Each contact finger of an outdoor disconnector is pulled onto its block by a coil spring behind the block's wall. We need the link that passes through the wall and lets the spring pull the finger.

Distances run inward from the finger's inner face:
- 0 to 4 mm: the block's wall, mostly lined by an insulating bush of 8 mm bore. The bush's flange adds 1 mm.
- 5 to 21.5 mm: the spring, 9 mm inside and 14 mm outside, which pushes inward.
- 27 mm: the middle plane. An identical spring and link come from the other side.

The spring pulls with up to 250 N. The finger has a 5.5 mm hole, and is held from outside by an M5 x 12 screw on a 1.2 mm lock washer; the finger is 4 mm thick. It rocks by less than 1°. The link must not turn while the screw is tightened, and must not touch the copper wall. It stands in rain and frost. Quantity: 3,600 a year.

The spring pushes inward and the finger must be pulled inward, so a headed pin runs through the spring's middle, with its head on the far end. It is a simple turned piece, in stainless steel because it stays outdoors.

The shank is Ø7.7. That leaves 0.15 mm a side in the insulating bush, enough for the finger to rock while the pin stays off the copper. It is 21.5 mm long: 4 of wall, 1 of flange and 16.5 of compressed spring.

The finger's screw enters an M5 thread 10 mm deep, and uses 12 − 1.2 − 4 = 6.8 mm of it. Round the thread, 27 mm² of steel remain, so 250 N makes only 9 MPa.

The head is as wide as the spring, Ø14, and 2 mm thick. It ends 23.5 mm in, which leaves 7 mm to the opposite pin's head. Two flats, 12 mm across, take a thin spanner while the screw is tightened.

The model, in build123d:

```python
"""Finger draw pin. z = 0 is the finger's inner face; the pin runs inward from there, toward -z."""

from build123d import *

FINE_EDGE = 0.5
CORE = {4: 3.3, 5: 4.2, 6: 5, 8: 6.8, 10: 8.5, 16: 14}  # tap drills
PITCH = {4: 0.7, 5: 0.8, 6: 1, 8: 1.25, 10: 1.5, 16: 2, 35: 1.5}
CHEEK_T = 4
CONTACT_SPRING = dict(wire=2.5, outer=14, active_coils=3, free_length=19.5, fitted_length=16.5)
DRAW_PIN_D = 7.7
DRAW_PIN_HEAD = 2
DRAW_PIN_FLATS = 12
DRAW_PIN_TAP = 10
SPRING_SEAT_T = 1
SPRING_STACK = SPRING_SEAT_T + CONTACT_SPRING["fitted_length"]


def half_section(*points):
    """Half the section of a turned piece, as (radius, z)."""
    with BuildSketch(Plane.XZ) as section:
        with BuildLine():
            Polyline(*points, close=True)
        make_face()
    return section.sketch


def steps_section(z, *steps, bore=0):
    """Half the section of a stepped shaft that starts at z; each step is (diameter, z of its end), and a cone has two diameters."""
    points = [(bore / 2, z)]
    for *ds, end in steps:
        points += [(ds[0] / 2, points[-1][1]), (ds[-1] / 2, end)]
    return half_section(*dict.fromkeys(points), (bore / 2, points[-1][1]))


def tap_drill_depth(d, depth):
    return depth + 3 * PITCH[d]


def blind_thread(d, depth):
    """What a tap and its drill take away under z = 0."""
    with BuildPart() as p:
        revolve(steps_section(-tap_drill_depth(d, depth), (CORE[d], -depth), (d, 0)), Axis.Z)
    return p.part


passed = CHEEK_T

length = passed + SPRING_STACK
with BuildPart() as p:
    revolve(steps_section(-length - DRAW_PIN_HEAD, (CONTACT_SPRING["outer"], -length), (DRAW_PIN_D, 0)), Axis.Z)
    chamfer(p.edges().group_by(Axis.Z)[0], FINE_EDGE)
    with Locations((0, 0, -length)), GridLocations(2 * DRAW_PIN_FLATS, 0, 2, 1):
        Box(DRAW_PIN_FLATS, DRAW_PIN_FLATS, 2 * DRAW_PIN_HEAD, mode=Mode.SUBTRACT)
    add(blind_thread(5, DRAW_PIN_TAP), mode=Mode.SUBTRACT)

result = p.part
```
